- Cools the triac that controls a 2,500 W, 220 V motor, and covers the window between a closed switch box and the motor's air stream.
- Datum: middle of the window, y up.
- Window: 31 x 50.6 mm, in a recess 46.8 x 50.8 mm and 3 mm deep. The wall behind the recess floor is about 2 mm thick at the window's bottom and 6 mm at its top. Cooling air runs downwards behind it.
- The motor's iron lies 11 mm behind the recess floor.
- Holes for 2.9 mm tapping screws at (±19.5, -15) in the recess floor.
- Triac: insulated tab with a 4.1 mm hole for an M3 screw, on the box side, legs down. Its case reaches 4.5 mm above the hole.
- A breaker in the box lies 3 mm in front of the recess floor and covers the plate above y = -5.5.
- Heat: about 14 W (11.4 A at 1.2 V).
- Damp, dusty air.
- 3,000 a year.

A constant section with straight fins suits an extrusion, so this is 6063-T6, sawn to 50 mm, drilled and tapped. The fins stand upright, along the air's path.

The plate is 46 mm wide and 2.5 mm thick. It overlaps the window by 7.5 mm on the left and right, which gives room for the two screws, and leaves gaps of only 0.3 mm above and below. Six fins, 1.6 mm thick, stand 9.5 mm behind the plate and stop 1.5 mm before the motor's iron. On average, the first 4 mm lie within the window's wall and only 5.5 mm in the straight draught.

Between them a 6 mm spine lies directly behind the triac. It leads heat away and gives the M3 screw a thread that 2.5 mm of plate couldn't. The screw sits 11 mm below the middle, so that the triac's case clears the breaker by 1 mm.

Fins and spine have 14 x 9.5 x 50 = 6,650 mm² of side area. At an assumed 50 W/m²K, 14 W warms them by about 42 K if the air also fills the window. If only the inner 5.5 mm count, 14 x 5.5 x 50 = 3,850 mm² are left and the rise is about 73 K. In air of 40 °C the plate then reaches 113 °C. From chip to plate the insulated triac adds about 1.1 K/W, or 15 K, so the chip would be at 128 °C, and it may only reach 125 °C. The sink as drawn is thus enough only if air also gets into the window, and the real draught has to be tested before the extrusion die is ordered. If too little does, the sink needs four fins on each side of the spine instead of three, 1.2 mm thick and 1.8 mm apart: 18 x 5.5 x 50 = 4,950 mm² give a rise of about 57 K at the same 50 W/m²K, and a chip at 112 °C.

CAD program (CadQuery, mm):

```python
"""Heat sink. Extruded along y; the fins point to -z."""

import cadquery as cq

SINK_W = 46
SINK_H = 50
SINK_T = 2.5
FIN_H = 9.5
SINK_SCREWS, TRIAC_Z = [(-19.5, -15), (19.5, -15)], -11  # from the sink's middle

plate = cq.Workplane("XY").box(SINK_W, SINK_H, SINK_T, centered=(True, True, False))

fins = (
    cq.Workplane("XY", origin=(0, 0, -FIN_H))
    .box(6, SINK_H, FIN_H, centered=(True, True, False))  # spine for the triac's screw
    .pushPoints([(x + dx, 0) for x in (-10.2, 10.2) for dx in (-4, 0, 4)])
    .box(1.6, SINK_H, FIN_H, centered=(True, True, False))
)

result = (
    plate.union(fins)
    .faces(">Z")
    .workplane(origin=(0, 0, 0))
    .pushPoints(SINK_SCREWS)
    .hole(3.2)
    .faces(">Z")
    .workplane(origin=(0, 0, 0))
    .pushPoints([(0, TRIAC_Z)])
    .hole(3)
)
```
